This rod closes an underwater gripper by pulling its jaws back.

- Datum: z forward from the tip of the drive screw, with the jaws shut. Stroke: 14 mm forward.
- Drive: a turning stainless screw, 8 x 1.5, threaded from z = -24 to its tip. A clip on it reaches z = -29, and its 10 mm journal z = -27.
- Head: a 16 mm chamber up to z = 29, then a 9.6 mm bore to z = 53.
- Against turning: a slot 5.7 wide in the chamber's wall, on a side that the jaws' pin points to. A follower's centre can run from z = 9 to 24.5.
- Seal: an X-ring of 9.12 bore and 3.53 section, for a 9.5 rod, in a gland of 15.4 bore at z = 53 to 58. The rod goes in through it from behind.
- Jaws: both turn on one 4 mm pin at z = 86, with 5.4 mm between them.
- Load: 510 N pull, 0.33 N m.
- Pool water at the front end. One a year.

The rod is the nut as well, which saves a joint in the load's path. Phosphor bronze runs on the stainless screw without seizing and stands the water. It is turned, tapped and then milled at the nose.

The rear is 14 mm thick and tapped 28 deep. Shut, the screw reaches 24 mm in; fully forward it still holds 10 mm. The hole ends flat at 30.5, which leaves 2.5 mm before the cross thread for an M3 screw. That screw's head runs in the slot, stops rotation and ends the stroke.

The shank is 9.5 mm for the seal. Its last 20 mm are necked to 7.5, to take the milled nose through the seal, and a 3 mm cone then opens the lips. The free ring is 16.2 mm outside, and its 15.4 gland shuts the lips to 8.3 mm or a little less. At a neck of 8.6 the nose's edges would scrape them by at least 0.13 mm a side and could nick them; 7.5 clears them by 0.3 to 0.4 mm a side.

The nose is a tongue 5 mm thick. Beside the pin's hole about 14.5 mm² remain, so 510 N makes 35 MPa, which the bronze bears easily.

The part in CadQuery (millimetres):

```python
"""Push rod. Its rear end is the lead screw's nut, and lies at z = 0 here, which is the brief's z = -24. ROD_Z and JAW_Z count from the gripper's back."""

import cadquery as cq

PITCH = {2.5: 0.45, 3: 0.5, 4: 0.7, 5: 0.8, 6: 1.0, 8: 1.5, 10: 1.5}
SCREW_D = 8
ROD_Z, ROD_D, ROD_L, ROD_BOSS_D, ROD_BOSS_L, ROD_GUIDE = 125, 9.5, 115, 14, 38, 34.5
ROD_THREAD, ROD_DRILL = 28, 30.5  # the screw stays in full thread when the shut jaws flex
TONGUE_L = 14
TONGUE_T = 5
NECK_D, NECK_L, NECK_CONE = 7.5, 20, 3  # the neck leads the nose through the seal, whose gland shuts the lips to 8.3 or a little less, and the cone opens them
GUIDE_TAP = (7, 9)
JAW_Z = 235
PIVOT_D = 4
SIDES = (-1, 1)


def tapped(point, d, thread, drill):
    """A tapped hole from a point along -y, with a 118 degree drill's point."""
    r, core = d / 2, (d - PITCH[d]) / 2
    return (
        cq.Workplane("XY", origin=point)
        .polyline([(0, 0), (r, 0), (r, -thread), (core, -thread), (core, -drill), (0, -drill - 0.6 * core)])
        .close()
        .revolve(360, (0, 0), (0, 1))
    )


rod, hub, neck = ROD_D / 2, ROD_BOSS_D / 2, NECK_D / 2
part = (
    cq.Workplane("XZ")
    .polyline([(0, 0), (hub - 0.5, 0), (hub, 0.5), (hub, ROD_BOSS_L), (rod, ROD_BOSS_L), (rod, ROD_L - NECK_L - NECK_CONE), (neck, ROD_L - NECK_L), (neck, ROD_L - 1), (neck - 1, ROD_L), (0, ROD_L)])
    .close()
    .revolve(360, (0, 0), (0, 1))
)
part = part.cut(cq.Workplane("XY").circle((SCREW_D - PITCH[SCREW_D]) / 2).extrude(ROD_DRILL))  # flat-bottomed, to leave a wall before the guide screw
part = part.cut(cq.Workplane("XY").circle(SCREW_D / 2).extrude(ROD_THREAD))
part = part.cut(tapped((0, hub, ROD_GUIDE), 3, *GUIDE_TAP))
part = part.cut(
    cq.Workplane("XY", origin=(0, 0, ROD_L - TONGUE_L))
    .pushPoints([(0, s * (rod + TONGUE_T / 2) / 2) for s in SIDES])
    .rect(ROD_D, rod - TONGUE_T / 2)
    .extrude(TONGUE_L)
)
part = part.cut(cq.Workplane("XZ", origin=(0, 0, JAW_Z - ROD_Z)).circle(PIVOT_D / 2).extrude(rod, both=True))

result = part
```
